An inductive sensor under a camera boom must see the carriage before it hits its end buffer. Please design the target, one per machine, 30 a year.

Coordinates: out from the carriage's end plate, sideways from the boom's middle plane (to the left as you face the plate), down from its axis.
- When the carriage touches the buffer, the sensor's centre is 32 mm out and 65 mm down. Its face is 18 mm square, looks sideways, and stands 20 mm from the middle plane.
- Range is 5 mm on steel; aim for a gap of 2 to 3.
- It must switch at least 10 mm before contact, and stay on until contact.
- The boom's underside is 50 mm down.
- The end plate has two M4 threads, 72 mm down, 2.5 and 12.5 mm sideways.

Rain and mud; no load.

The sensor's range holds for steel, so this is 3 mm S235, laser-cut, bent once and painted. Thickness is for stiffness against knocks.

The foot, 30 mm long, lies on the end plate under both M4 screws. The arm stands out from it, its inner face 22.5 mm from the middle plane, a gap of 2.5 mm to the sensor.

The arm is 45 mm long, so its tip reaches the sensor's centre 13 mm before the buffer is touched. The screws sit 7 mm lower than the sensor, and a straight 14 mm arm would cover only half its face. The last 22 mm therefore widens upward, from 79 to 54.5 mm below the axis. At contact that covers the whole 18 mm face, and 4.5 mm remains to the boom.

The part in CadQuery (millimetres):

```python
"""Short flag. Origin on the end plate's face, at the bend's outer corner and the foot's mid-width: 25.5 sideways from the boom's middle plane and 72 below its axis.
x runs along the foot toward the middle plane, y up, z out along the arm."""

import cadquery as cq

FLAG_T = 3
FLAG_W = 14
FLAG_FOOT = 30
FLAG_SHORT = 45
HOOK_L = 22
HOOK_W = 17.5
FLAG_HOLES = (13, 23)
CLEARANCE = {3: 3.4, 4: 4.5, 5: 5.5, 6: 6.6, 8: 9, 10: 11}


def flag(length, hook):
    angle = (
        cq.Workplane("XZ")
        .polyline([
            (0, 0),
            (FLAG_FOOT, 0),
            (FLAG_FOOT, FLAG_T),
            (FLAG_T, FLAG_T),
            (FLAG_T, length),
            (0, length),
        ])
        .close()
        .extrude(FLAG_W / 2, both=True)
    )
    # A right-angle bend, inside radius FLAG_T
    angle = angle.edges(cq.selectors.NearestToPointSelector((FLAG_T, 0, FLAG_T))).fillet(FLAG_T)
    angle = angle.edges("|Y and <X and <Z").fillet(2 * FLAG_T)

    tab = (
        cq.Workplane("XY", origin=(0, 0, length - HOOK_L))
        .box(FLAG_T, hook, HOOK_L, centered=False)
    )
    holes = (
        cq.Workplane("XY")
        .pushPoints([(x, 0) for x in FLAG_HOLES])
        .circle(CLEARANCE[4] / 2)
        .extrude(FLAG_T)
    )
    return angle.union(tab).cut(holes)


result = flag(FLAG_SHORT, HOOK_W)
```
